Design the foot that ends each main landing leg of a 57 kg drone. There are two per aircraft, 120 a year.

The leg's underside is flat, and falls outboard at 14.9° to the ground. Datum is the point on it midway between two M4 threads, which lie 20 mm apart fore and aft in 12 mm of solid metal. The ground is 40.5 mm straight below the datum when the aircraft stands unloaded. The leg is 46 mm wide fore and aft here.

The foot stands on concrete, gravel or wet grass, in sun and rain. It carries 185 N at rest and about 740 N in a hard landing. The leg is springy: under 185 N its end gives 11 mm and its outboard side tilts up by about 2°, and under 740 N by four times as much. It wears, so it must come off with a hand tool.

A foot is a wearing part that lives outdoors, so I print it in ASA, which stands sunlight. It is a tapered cup, open toward the ground: 30 x 54 mm against the leg, and about 22 x 39 where the sole is cut. The sole is cut at 14.9° to the top face, so its whole rim lies flat on level ground while the leg is unloaded. At rest the leg's bend lifts the outboard edge by just under 1 mm, so the inboard edge bears and wears first.

The top is 12 mm thick and has two 4.5 mm holes. M4 x 20 screws go in from the open side, with their heads inside the cup and clear of the ground, and reach nearly 8 mm into the leg. The walls are 3 mm, which gives the rim about 300 mm²: 740 N would make 2.5 MPa on all of it. But the leg has tilted the foot about 8° by then, so I count on the inboard wall alone, between its round corners: 24 x 3 mm, or 10.3 MPa, which ASA bears. Its very edge crushes a little until it beds in.

It prints with the screwed face on the bed. The cavity then opens upward and needs no support.

CAD program (build123d, mm):

```python
"""Foot."""

import math
from functools import cache
from build123d import *

CLEAR = {3: 3.4, 4: 4.5, 5: 5.5, 6: 6.6}  # clearance holes
LEG_TOP_Z, LEG_DROOP = 275, 16.5  # the legs' upper faces meet at this height on the centre line
LEG_ROOT = (238.5, 361)  # y of the root's faces


def sin(degrees):
    return math.sin(math.radians(degrees))


def cos(degrees):
    return math.cos(math.radians(degrees))


def tan(degrees):
    return math.tan(math.radians(degrees))


def seen_from(frame, other):
    """The other frame, in this one's coordinates."""
    return Plane(frame.location.inverse() * other.location)


DOWN = (Align.CENTER, Align.CENTER, Align.MAX)


def bore(d, depth):
    """A blind hole down from each active location."""
    Cylinder(d / 2, depth, align=DOWN, mode=Mode.SUBTRACT)


LEG = Plane((0, 0, LEG_TOP_Z), (cos(LEG_DROOP), 0, -sin(LEG_DROOP)), (sin(LEG_DROOP), 0, cos(LEG_DROOP)))  # the left leg's upper face
LEG_PLAN = [(20, LEG_ROOT[0]), (172, LEG_ROOT[0]), (800, 461), (800, 505), (172, LEG_ROOT[1]), (20, LEG_ROOT[1])]  # along the leg, and y
LEG_DEPTHS = (34, 11.5)  # at the root and the tip: the underside is one plane
LEG_SLOPE = math.degrees(math.atan((LEG_DEPTHS[0] - LEG_DEPTHS[1]) / (LEG_PLAN[2][0] - LEG_PLAN[0][0])))
LEG_COVER_T = 0.3
LEG_BOND = 0.1
FOOT_U, FOOT_SCREW_PITCH, FOOT_FLOOR = 784, 20, 12
FOOT_SIZES, FOOT_H, FOOT_R, FOOT_WALL = ((30, 54), (20, 36)), 50, 7, 3  # under the leg, and this far down


def under_leg(u, y=0.0, gap=0.0):
    """A plane this far under the leg's underside, in the leg's frame; z points down."""
    depth = LEG_DEPTHS[0] - (u - LEG_PLAN[0][0]) * tan(LEG_SLOPE)
    return Plane((u, y, -depth), (cos(LEG_SLOPE), 0, sin(LEG_SLOPE)), (sin(LEG_SLOPE), 0, -cos(LEG_SLOPE))).offset(gap)


def leg_edges(u):
    share = (u - LEG_PLAN[1][0]) / (LEG_PLAN[2][0] - LEG_PLAN[1][0])
    return [LEG_PLAN[root][1] + share * (LEG_PLAN[tip][1] - LEG_PLAN[root][1]) for root, tip in ((1, 2), (4, 3))]


FOOT_Y = round(sum(leg_edges(FOOT_U)) / 2)
FOOT = Plane(LEG.location * under_leg(FOOT_U, FOOT_Y, LEG_BOND + LEG_COVER_T).location)


def foot_taper(base, inset):
    with BuildPart() as part:
        for z in (base, FOOT_H):
            with BuildSketch(Plane.XY.offset(z)):
                RectangleRounded(*[top + (sole - top) * z / FOOT_H - 2 * inset for top, sole in zip(*FOOT_SIZES)], FOOT_R - inset)
        loft()
    return part.part


@cache
def make_foot():
    with BuildPart() as part:
        add(foot_taper(0, 0))
        add(foot_taper(FOOT_FLOOR, FOOT_WALL), mode=Mode.SUBTRACT)
        split(bisect_by=seen_from(FOOT, Plane.XY))
        with Locations(*[(0, way * FOOT_SCREW_PITCH / 2, FOOT_FLOOR) for way in (-1, 1)]):
            bore(CLEAR[4], FOOT_FLOOR)
    return part.part


result = make_foot()
```
